This part is the fixed half of a prosthetic finger's knuckle. Datum: the knuckle axis, x forward, z up, y from the mid-plane.

- Two frames clamp it at z = -1.4 and 12.8, each with two M2 screws at x = -8.7, y = ±3. Its rear is at x = -11 and carries a 9 x 13.8 x 0.8 driver board.
- A 3 mm axle carries the moving housing: 8.2 wide over its lugs, 9.44 over their bushes. The housing's rear face, at x = -6.5 when open, and a flat 3.4 from the axis, down when open and rearward at 90°, can serve as stops.
- A toothed segment, 4 wide, with its back flat at x = -3.4 and a 2 mm dowel, passes 3.2 N·m into the base.
- Two link wires, 1.5 thick with 0.6 thick eyes, pivot at (5.3, 5.3), y = ±6.55, 120 N each, and swing down past the base.
- Two 0.5 mm leads pass from the knuckle to the board.
- A plastic cap goes over the knuckle from above and reaches down to z = -2.6. Its rear wall, 0.75 thick from x = -6.6 forward, has a notch for a block 10 wide.

Sweat and rain; 800 a year.

Everything here hangs on a few faces and bores that must agree, so I mill it from one piece of 7075-T6 and anodise it. At 800 a year a casting tool wouldn't pay, and the bores would need machining anyway.

The rear block is 10 mm wide and 4.4 mm long, with M2 holes tapped 3.5 mm deep from both sides. Its front face stops the housing at full extension. The gap between the cheeks is 9.6 mm, which clears the bushes. Its floor, at x = -3.42, beds the segment, takes the dowel, and stops the housing's flat at 90°.

The cheeks are 1.95 mm thick at the axle. Toward the wires each has a 0.7 mm slit, with 1.4 mm of wall inside and 0.4 mm outside, so a pin is borne on both sides of the eye. Below that the cheek steps in to 5.75 mm, where the wire swings past. A groove 1.2 mm wide and 0.8 mm deep takes the leads between the screw holes, and a 0.4 mm recess locates the board.

The part in CadQuery (millimetres):

```python
"""Finger base."""

import math
import cadquery as cq

SEGMENT_BACK = -3.4
DOWEL_D = 2
DOWEL_REAR = -6
HOUSING_REAR = -6.5
AXLE_D = 3
WIRE_Y = 6.55
SLIT = (6.2, 6.9)
MOUNT, BLOCK_W, BLOCK_BOTTOM, BLOCK_TOP = 11, 10, -1.4, 12.8
BLOCK_FRONT = HOUSING_REAR - 0.1      # the housing's rear face stops here at full extension
BASE_W, GAP_W, CHEEK_STEP_X, CHEEK_OUT, CHEEK_REAR = 13.5, 9.6, 2.3, 5.75, -5.6
SEAT_X = SEGMENT_BACK - 0.02     # the segment's flat is bedded here
BASE_PIN = (5.3, 5.3)
LOBE_R = 1.9
TONGUE_W = 14.6
SLIT_ROOT = 3.05
PIN_TAIL_D = 1.5
PIN_COLLAR_D = 2.5
LEDGE_Z, CHIN, NOSE, BASE_FILLET = 0.55, (-6, -4.3, 0.6), (2.9, -3.7), 1.7
SCREW_X, SCREW_Y = -8.7, 3
SCREW_DEPTH = 3.5
GROOVE_W = 1.2
GROOVE_DEPTH = 0.8
GROOVE_Z = 4.6
BOARD_W = 9
BOARD_RECESS = 0.4
CAP_BOTTOM = -2.6


def on_lobe(a):
    """The point (x, z) of the lobe's rim at angle a."""
    a = math.radians(a)
    return (BASE_PIN[0] + LOBE_R * math.cos(a), BASE_PIN[1] + LOBE_R * math.sin(a))


def near(body, *points):
    """The edges across the body that are nearest to the points (x, z)."""
    edges = body.edges("|Y").vals()
    return body.newObject([min(edges, key=lambda e: math.dist((e.Center().x, e.Center().z), p)) for p in points])


def block(x0, x1, y0, y1, z0, z1):
    return cq.Workplane("XY").box(x1 - x0, y1 - y0, z1 - z0, centered=False).translate((x0, y0, z0))


def bore(d, start, way, depth, point=False):
    """A round hole; point: it ends in a 118 degree drill's cone."""
    hole = cq.Workplane(cq.Plane(origin=start, normal=way)).circle(d / 2).extrude(depth)
    if point:
        end = cq.Vector(*start) + cq.Vector(*way) * depth
        hole = hole.union(cq.Workplane(obj=cq.Solid.makeCone(d / 2, 0, 0.3 * d, end, cq.Vector(*way))))
    return hole


LOBE_TOP, LOBE_FRONT = on_lobe(120), on_lobe(-22)


def base_side():
    """The mounting block, and the cheeks that carry the axle and the link wires' pins."""
    chin = [(CHIN[0], BLOCK_BOTTOM), (CHIN[1], CAP_BOTTOM), (CHIN[2], CAP_BOTTOM)]
    body = (
        cq.Workplane("XZ", origin=(0, TONGUE_W / 2, 0))
        .polyline([LOBE_TOP, (BLOCK_FRONT, LEDGE_Z), (BLOCK_FRONT, BLOCK_TOP), (-MOUNT, BLOCK_TOP), (-MOUNT, BLOCK_BOTTOM), *chin, NOSE, LOBE_FRONT])
        .threePointArc(on_lobe(49), LOBE_TOP)
        .close()
        .extrude(TONGUE_W)
    )
    body = near(body, (BLOCK_FRONT, LEDGE_Z), *chin).fillet(BASE_FILLET)
    return near(body, NOSE).fillet(0.6)


far = 2 * MOUNT


def swept(side):
    """The room that the link wire swings in: up the cheek, and round the underside of the lobe."""
    under = (BASE_PIN[0], BASE_PIN[1] - LOBE_R)
    low = 2 * NOSE[1]
    high = tuple(f + (f - n) / 4 for f, n in zip(LOBE_FRONT, NOSE))
    return (
        cq.Workplane("XZ", origin=(0, side * CHEEK_OUT, 0))
        .moveTo(CHEEK_STEP_X, low)
        .lineTo(CHEEK_STEP_X, under[1] - BASE_FILLET)
        .tangentArcPoint((CHEEK_STEP_X + BASE_FILLET, under[1]), relative=False)
        .lineTo(*under)
        .threePointArc(on_lobe(-56), LOBE_FRONT)
        .lineTo(*high)
        .lineTo(far, high[1])
        .lineTo(far, low)
        .close()
        .extrude(-side * far)
    )


p = base_side().cut(block(SEAT_X, far, -GAP_W / 2, GAP_W / 2, -far, far))
for y0, y1, x0, x1 in ((*SLIT, SLIT_ROOT, far), (BASE_W / 2, far, -far, CHEEK_STEP_X), (BLOCK_W / 2, far, -far, CHEEK_REAR)):
    p = p.cut(block(x0, x1, y0, y1, -far, far))
    p = p.cut(block(x0, x1, -y1, -y0, -far, far))
p = p.cut(block(-far, BOARD_RECESS - MOUNT, -BOARD_W / 2 - 0.1, BOARD_W / 2 + 0.1, BLOCK_BOTTOM - 5, BLOCK_TOP + 5))
p = p.cut(block(-far, BLOCK_FRONT, BLOCK_W / 2 - GROOVE_DEPTH, BLOCK_W, GROOVE_Z - GROOVE_W / 2, GROOVE_Z + GROOVE_W / 2))
p = p.cut(bore(AXLE_D, (0, -far, 0), (0, 1, 0), 2 * far))

# dowel hole, reamed square into the segment's seat
p = p.cut(bore(DOWEL_D, (SEAT_X, 0, 0), (-1, 0, 0), SEAT_X - DOWEL_REAR))
p = p.cut(bore(DOWEL_D - 0.15, (SEAT_X, 0, 0), (-1, 0, 0), SEAT_X - DOWEL_REAR + 0.5, point=True))

for side in (-1, 1):
    p = p.cut(swept(side))
    for d, floor in ((PIN_TAIL_D, 0), (PIN_COLLAR_D, WIRE_Y)):
        p = p.cut(bore(d, (BASE_PIN[0], side * floor, BASE_PIN[1]), (0, side, 0), far))
for z, way in ((BLOCK_TOP, -1), (BLOCK_BOTTOM, 1)):
    for y in (-SCREW_Y, SCREW_Y):
        p = p.cut(bore(2, (SCREW_X, y, z), (0, 0, way), SCREW_DEPTH))
        p = p.cut(bore(1.6, (SCREW_X, y, z), (0, 0, way), SCREW_DEPTH + 0.8, point=True))

result = p
```
